Each drive belt in our pool robot is tensioned by a plain roller. Design the fixed post on which the roller turns.

The post stands on the inside of the tub's 3 mm side wall, at an upright slot 4.7 mm wide and 12.7 mm long. It is set by up to 4 mm up or down from the middle and then locked from outside. The roller is acetal, 27 mm long and 20 mm across. Its bore measures 12.25 mm at the wall and widens by 0.6 degrees a side inward. It may not wander off.

The belt's centre lies 10 mm from the wall on one post and 22.6 mm on the other. With the motor at its limit and the post at the top of its slot, the belt presses with about 145 N. A large gear passes 10.4 mm from the post's axis at the far end.

Chlorinated water, slow turning. 40,000 a year.

The worse belt sits 22.6 mm from the wall. The post stands on a 1.5 mm washer, so its foot sees 145 x 21.1 = 3,060 N mm. At 12 mm across, with a screw hole in the middle, that is about 18 N/mm². The shank carries that in ASA, which pairs well with a roller of another plastic.

The washer, between foot and wall, is stainless, 20 mm across, with a 4.3 mm hole. Straight on the wall, the foot would not carry the belt. The slot runs out under the foot's lower edge, so below the screw the foot would bear only on a strip at either side. The first moment of these strips about the screw is 64 mm³, so with 145 x 22.6 = 3,280 N mm even an evenly spread pressure would reach 3,280 / 64 = 51 N/mm², and ASA yields at about 45 to 50. The washer bridges the slot, which gives the foot 137 mm³ and brings the pressure on it down to 3,060 / 137 = 22 N/mm². Beside the slot the washer itself has 436 mm³, so the wall sees about 8 N/mm².

The post is 27.4 mm long, which leaves the roller 0.4 mm of end play between washer and head. It widens toward the free end by the same 0.6 degrees as the bore, so the play stays even. A head 16 mm across and 1.2 mm thick keeps the roller on and clears the gear by 2.4 mm.

A 4.2 mm thread-forming screw comes through the slot and the washer into a blind hole 20.4 mm deep. Loosened, it lets the post slide; tightened, it clamps foot and washer across the slot. A 7 mm pocket in the head cores out the rest, so the moulding has no thick end.

The model, in FreeCAD:

```python
"""Idler post."""

import math
import FreeCAD as App
import Part
from FreeCAD import Vector

DRAFT = 1
PIN_DRAFT = 0.6  # bosses, core pins and guides
PILOT = {2.9: 2.3, 3.5: 2.8, 4.2: 3.3}  # cored holes for thread-forming screws
IDLER_L = 27
IDLER_POST_D = 12
IDLER_HEAD_D = 16
IDLER_POST_L = IDLER_L + 0.4


def lean(angle, depth):
    return depth * math.tan(math.radians(angle))


def peg(d, z0, z1, draft=PIN_DRAFT):
    """A round boss or core pin, d across at z0, that narrows toward z1 by the draft."""
    base, axis, height = Vector(0, 0, z0), Vector(0, 0, math.copysign(1, z1 - z0)), abs(z1 - z0)
    if draft:
        return Part.makeCone(d / 2, d / 2 - lean(draft, height), height, base, axis)
    return Part.makeCylinder(d / 2, height, base, axis)


length = IDLER_POST_L  # from the steel washer that bridges the tub's slot
post = peg(IDLER_POST_D, 0, length, -PIN_DRAFT).fuse(peg(IDLER_HEAD_D, length, length + 1.2, 0))
post = post.cut(peg(PILOT[4.2] + 0.2, 0, length - 7))
post = post.cut(peg(IDLER_POST_D - 5, length + 1.2, length - 4.5, DRAFT))

result = post.removeSplitter()
Part.show(result)
```
